We need the shelf that carries the controller board above the battery in a small classroom robot car; 2,000 a year. Datum: x rearward from the wheel axle, y to the right from the centre line, z up from the tops of the support posts.

Three 5 mm hexagon posts with M3 threads stand at (-40.5, 19.05), (-40.5, -8.9) and (29, 0). The board covers x -43.1 to 25.5 and y ±26.7, on 1.6 mm spacers, with bare solder tails beneath. Its 3.2 mm holes lie over the first two posts and at (11.5, 24.1) and (10.3, -24.1), where there is no post. The battery's strap reaches z = -3.5, and the battery z = -4.5. Leads and drives leave x -50 to 40 and y ±31 free. A hand may press on the middle of the board with 50 N. Indoor use.

The shelf lies under bare solder tails, so it should insulate. Flat acrylic does that and is laser-cut without a tool.

A plate of 70 x 56 mm backs nearly the whole board. Only one post stands behind it, so an 11 mm wide tongue with a round end reaches back to that post, instead of a longer full-width plate.

With 50 N midway over the 69.5 mm between front and rear posts, the moment is 50 x 69.5 / 4 = 870 N mm. At 3 mm thick and 56 mm wide that gives 10 MPa, and the sheet sags about 0.9 mm, well short of the strap.

The three post holes are 3.4 mm for M3. The front two screws pass through board and deck into the posts. The two board holes without posts get 2.4 mm holes for M2 screws from below, whose 1.6 mm heads stay 2.9 mm above the battery.

CAD program (CadQuery, mm):

```python
"""Deck."""

import cadquery as cq

SHEET = 3
REAR_POST_X = 29
TONGUE_W = 11
M3_CLEAR = 3.4
M2_CLEAR = 2.4
DECK_X = (-45, 25)
DECK_HALF = 28
DECK_CORNER = 3
BOARD_W = 53.34
BOARD_X = 25.5
BOARD_HOLES = ((66.04, 7.62), (66.04, 35.56), (13.97, 2.54), (15.24, 50.8))


def on_board(u, v):
    """Where a point of the controller board lies on the car, u ahead and v left of the board's rear right corner."""
    return BOARD_X - u, BOARD_W / 2 - v


DECK_POSTS = [on_board(*BOARD_HOLES[0]), on_board(*BOARD_HOLES[1]), (REAR_POST_X, 0)]
DECK_BOLTS = [on_board(*hole) for hole in BOARD_HOLES[2:]]

tongue = (
    cq.Workplane("XY")
    .center(DECK_X[1], 0)
    .slot2D(2 * (REAR_POST_X - DECK_X[1]) + TONGUE_W, TONGUE_W)
    .extrude(SHEET)
)

deck = (
    cq.Workplane("XY")
    .box(DECK_X[1] - DECK_X[0], 2 * DECK_HALF, SHEET, centered=(True, True, False))
    .edges("|Z")
    .fillet(DECK_CORNER)
    .translate((sum(DECK_X) / 2, 0, 0))
    .union(tongue)
    .faces(">Z")
    .workplane(origin=(0, 0, SHEET))
    .pushPoints(DECK_POSTS)
    .hole(M3_CLEAR)
    .pushPoints(DECK_BOLTS)
    .hole(M2_CLEAR)
)

result = deck
```
